A child presses this through the belly of a plush toy to change the song. The datum is the inner face of the panel that it passes through.

- The panel is 1.5 mm thick, with a round hole of 5.25 mm.
- Inside, a round pocket of 7.4 mm surrounds the hole.
- The plunger of a small switch, 3.5 mm across, waits 1.0 mm above the datum and travels 0.25 mm.
- The cap is put in from inside, before the switch, and must never come out through the hole.
- The switch is then set down on the cap and glued. Its body lies 2.6 mm above the datum, with 0.3 mm free under it so that it can settle.
- A hard push should not fall wholly on the switch.
- The toy's outer rim stands 3.5 mm below the datum, and the cap must stay behind it.
- One per toy, 100,000 a year.

The cap is a stud with a rim. The 7 mm rim can't pass the 5.25 mm hole, so the cap stays in however the toy is handled. The rim is 1 mm thick, which just fills the space between panel and plunger. Moulding alone wouldn't hold that fit, but the switch is glued where it settles on the cap, so the button neither rattles nor presses the switch at rest. The switch must be set down without a push, as its whole travel is only 0.25 mm.

The stud is 5 mm across, with 0.25 mm of play in the hole, and 2 mm long. It therefore stands only 0.5 mm proud of the panel. A fingertip is much wider than that, and under a hard push most of it bears on the panel round the hole. The end also stays 1.5 mm behind the outer rim, so the toy can stand on a hard edge without playing.

A small bevel on the stud's end helps it into the hole. It is an ABS moulding, with a pin gate on the rim's inner face, 2.7 mm from the middle. There the mark is hidden and lies beside the plunger, 1.6 mm from the switch's body. At the rim's edge a gate stub could rub and make the button stick: the pocket leaves 0.2 mm a side, and only 0.075 mm when the stud lies against its hole.

The part in build123d (millimetres):

```python
"""Button cap. It stands only 0.5 proud, so that a hard push lands mostly on the panel round it."""

import math
from build123d import *

HEM_Z = 37.5
DRAFT = 0.6
FLANGE_Z = 36
CAP_D = 5
CAP_RIM = 7


def taper(length, draft=DRAFT):
    return abs(length) * math.tan(math.radians(draft))


def frustum(d0, d1, z0, z1, at):
    plane = Plane((*at, z0), x_dir=(1, 0, 0), z_dir=(0, 0, z1 - z0))
    return Solid.make_cylinder(d0 / 2, abs(z1 - z0), plane) if d0 == d1 else Solid.make_cone(d0 / 2, d1 / 2, abs(z1 - z0), plane)


def rod(d, z0, z1, at=(0, 0)):
    return Solid.make_cylinder(d / 2, abs(z1 - z0), Plane((*at, min(z0, z1))))


def stud(d, z0, z1, at=(0, 0), lead=0.3, draft=0):
    """A seat, d across at its root z0, with a lead-in at z1."""
    edge, tip = z1 - math.copysign(lead, z1 - z0), d - 2 * taper(z1 - z0, draft)
    return frustum(d, tip, z0, edge, at).fuse(frustum(tip, tip - 2 * lead, edge, z1, at))


with BuildPart() as cap:
    add([rod(CAP_RIM, 0, 1), stud(CAP_D, 0, FLANGE_Z - HEM_Z - 0.5)])

result = cap.part
```
